This tube carries air between the piston chamber of a pipetting channel and its disposable tip, and holds the stop disc against which a rubber ring is squeezed. Heights are from the disc's top face. The disc has an M3 thread 5.2 mm deep and is unscrewed whenever the ring is changed; the ring, 3.6 mm inside, sits on the disc round the tube. A sleeve with a 4 mm bore slides round the tube up to 80.2 mm and presses the ring down with 45 N, which the disc passes on to the tube. At the top, a plug with a 3.03 mm bore reaches from 81.2 to 95.2 mm and is fixed in the channel's body. Picking up a tip pushes upward with about 7 N. The air must not leak, and as little of it as possible should lie between piston and liquid. With four channels a robot, 600 are needed a year.

Ring, sleeve and disc leave a slender tube, 3.6 mm across and 99.6 mm long. All its steps share one axis, so it is turned, from stainless steel.

- **Bore:** 1.3 mm, which holds 1.33 x 99.6 = 132 µL of air. A 2 mm bore would hold 313 µL and leave only 0.15 mm of wall at the thinnest place. At 77 diameters long, it is the hardest feature to make.
- **Lower end:** an M3 thread with a 2.3 mm relief above it, so the disc screws right up to the shoulder and sits square. The relief is the weakest section: 45 / 2.83 = 16 N/mm² from the sleeve alone. Tightening the disc loads it more. A torque of 0.1 N m pulls with about 100 / (0.2 x 3) = 167 N, so the tension is (167 + 45) / 2.83 = 75 N/mm²; the twist adds up to 100 / 2.14 = 47 N/mm² of shear. Together that is √(75² + 3 x 47²) = 110 N/mm², about half the yield of soft stainless steel. So the disc is tightened to 0.1 N m and no more: the usual 1 N m or so for an M3 screw would break the tube here.
- **Middle:** 3.6 mm fits the ring and stays 0.2 mm clear of the sleeve all round.
- **Upper end:** a 3 mm spigot, 14 mm long, glued into the plug. The glue seals the air and takes the 45 N at 45 / 132 = 0.3 N/mm². The shoulder below takes the push of a tip.

The model, in CadQuery:

```python
"""Pipette tube. z = 0 lies 1.8 mm below the disc's top face, from which the brief's heights are measured."""

import cadquery as cq

TUBE_D = 3.6
TUBE_BORE = 1.3
PLUG_Z = (83, 97)
RING_Z = (1.8, 3)

TUBE_END = -2.6

result = (
    cq.Workplane("XY", origin=(0, 0, TUBE_END))
    .circle(3 / 2)
    .extrude(RING_Z[0] - 1.3 - TUBE_END)
    .faces(">Z")
    .workplane()
    .circle(2.3 / 2)
    .extrude(1.3)
    .faces(">Z")
    .workplane()
    .circle(TUBE_D / 2)
    .extrude(PLUG_Z[0] - RING_Z[0])
    .faces(">Z")
    .workplane()
    .circle(3 / 2)
    .extrude(PLUG_Z[1] - PLUG_Z[0])
    .faces(">Z")
    .workplane()
    .hole(TUBE_BORE)
)
```
